Something has to hold the front bearing of a small, fast motor in its seat, without any play.

Zero is the bearing's front face, which stands 0.2 mm proud of its seat in the housing; negative is forward. The outer ring to be held runs from 7.8 to 10 mm diameter, with a 0.3 mm chamfer on its rim. The inner ring, 5.2 mm across, turns at 36,000 rpm and must not be touched. In front of it turn a collar of 4.8 mm and a pinion of 4.68 mm, which stands out forward past the housing and is already fitted.

The housing has an inside thread, M13 × 0.5, from z = -4.2 to -0.8, then a 13.2 mm relief. Any tool can come only from the front, over the pinion. The bearing is tightened with about 0.5 Nm, with thread locker on the thread. The space is greased and heated to 134 °C. Quantity: 3,000 a year.

The housing's thread suggests a threaded ring, turned from 303, which cuts cleanly in fine threads. A snap ring would leave play, and the bearing must be clamped.

The ring is 2.6 mm long in all. Its rear 0.6 mm is a nose of 9.8 mm diameter, which reaches past the end of the thread and presses only on the outer ring. The 6 mm bore clears the inner ring by 0.4 mm and lets the pinion through. The threaded part is 2 mm long, about three turns in engagement after its chamfer. At 0.5 Nm it presses with roughly 0.5 / (0.2 × 0.013) = 190 N. Friction alone can't be trusted to keep so short a thread tight through vibration and heating, so the thread locker secures it.

A hexagon or a slot would be awkward around the pinion. Two blind 1.5 mm holes on a 9 mm circle take a tubular pin spanner. They are 1.3 mm deep and leave 0.75 mm of metal to the bore, so the pressing face stays whole.

The part in FreeCAD (millimetres):

```python
"""Bearing nut. z = 0 is its own front face; the nose meets the bearing's front face at z = 2.6."""

from math import radians, tan
import FreeCAD as App
import Part
from FreeCAD import Vector

LEAD_IN = 0.3  # chamfer of the thread's ends
EDGE = 0.15  # chamfer of the bore's ends
DRILL_ANGLE = 140
NUT_D, NUT_L, NUT_BORE, NUT_NOSE_D, NUT_NOSE_L = 13, 2.6, 6, 9.8, 0.6
NUT_HOLE_D, NUT_HOLE_CIRCLE = 1.5, 9


def boss(d, z0, z1, x=0):
    """A round feature along z."""
    return Part.makeCylinder(d / 2, z1 - z0, Vector(x, 0, z0))


def drill_point(d, angle=DRILL_ANGLE):
    return d / 2 / tan(radians(angle / 2))


def drilled(d, z0, z1, x):
    """A blind hole from z0, full to z1, that ends in the drill's point."""
    point = Part.makeCone(d / 2, 0, drill_point(d), Vector(x, 0, z1))
    return boss(d, z0, z1, x).fuse(point)


def rims(part, *places):
    """The circular edges at (diameter, z)."""
    circles = [e for e in part.Edges if isinstance(e.Curve, Part.Circle)]
    return [e for e in circles if any(abs(2 * e.Curve.Radius - d) < 1e-4 and abs(e.Curve.Center.z - z) < 1e-4 for d, z in places)]


part = boss(NUT_D, 0, NUT_L - NUT_NOSE_L)
part = part.fuse(boss(NUT_NOSE_D, NUT_L - NUT_NOSE_L, NUT_L)).removeSplitter()
part = part.cut(boss(NUT_BORE, 0, NUT_L)).removeSplitter()
part = part.makeChamfer(LEAD_IN, rims(part, (NUT_D, 0), (NUT_D, NUT_L - NUT_NOSE_L)))
part = part.makeChamfer(EDGE, rims(part, (NUT_BORE, 0), (NUT_BORE, NUT_L)))
for x in (NUT_HOLE_CIRCLE / 2, -NUT_HOLE_CIRCLE / 2):
    part = part.cut(drilled(NUT_HOLE_D, 0, NUT_L / 2, x))

result = part
Part.show(result)
```
